In a car charging socket, two thin signal contacts must keep their grip on 3 mm plug pins for years. Their bronze fingers are bored 3.1 mm, so alone they would not touch the pin. This part closes them.

Distances run back from the contact's mouth, in mm:
- Contact: 4.4 outside, split into four fingers by slits 0.5 wide.
- Seat: a groove 4.2 across at its floor and 4.2 wide, from 1.0 to 5.2.
- Housing round the contact: bore 5.0. The fingers must still be able to open in it.
- Force wanted: about 3 N on each finger with the pin in.
- It goes on over the mouth and must then stay in its groove.
- Damp air, some warmth from nearby power contacts.
- 40,000 a year.

With 0.4 mm of radial room between groove floor and housing, only a thin band fits. I use hard-rolled 301 stainless strip, 0.15 mm thick and 4 mm wide, sheared and curled on a multi-slide.

On its seat the band is 4.2 mm inside and 4.5 mm outside, which leaves 0.25 mm all round for the fingers to open. It wraps 310°. The gap lets it spread over the 4.4 mm mouth, and it then drops into the groove with 0.2 mm of end play. Short straight ends, 0.3 mm long, finish the curl.

The grip comes from curling it 30° tighter than it sits. The mean radius then goes from 1.983 to 2.175 mm on fitting, a bending stress of 190,000 × 0.075 × (1/1.983 − 1/2.175), or about 630 MPa. Passing the mouth gives about 920 MPa; hard 301 takes some 1,200. The 3 N a finger is an estimate, to be measured on samples.

CAD program (CadQuery, mm):

```python
"""Pilot clip, drawn as it sits on the contact; its free curl is 30 degrees tighter.

The contact's axis is z. z = 0 is the clip's rear edge, 5.0 mm back from the
contact's mouth, and +z points to the mouth.
"""

import cadquery as cq

clip_t = 0.15
seat = 4.2
clip_arc = 310
CLIP_W = 4
CLIP_LEG = 0.3

mid_r = (seat + clip_t) / 2

band = (
    cq.Workplane("XZ")
    .moveTo(mid_r, CLIP_W / 2)
    .rect(clip_t, CLIP_W)
    .revolve(clip_arc, (0, 0, 0), (0, 1, 0))
)

# Straight legs, tangent to the band at its two ends
start_leg = (
    cq.Workplane("XZ")
    .moveTo(mid_r, CLIP_W / 2)
    .rect(clip_t, CLIP_W)
    .extrude(CLIP_LEG)
)
end_leg = start_leg.translate((0, CLIP_LEG, 0)).rotate((0, 0, 0), (0, 0, 1), clip_arc)

result = band.union(start_leg).union(end_leg)
```
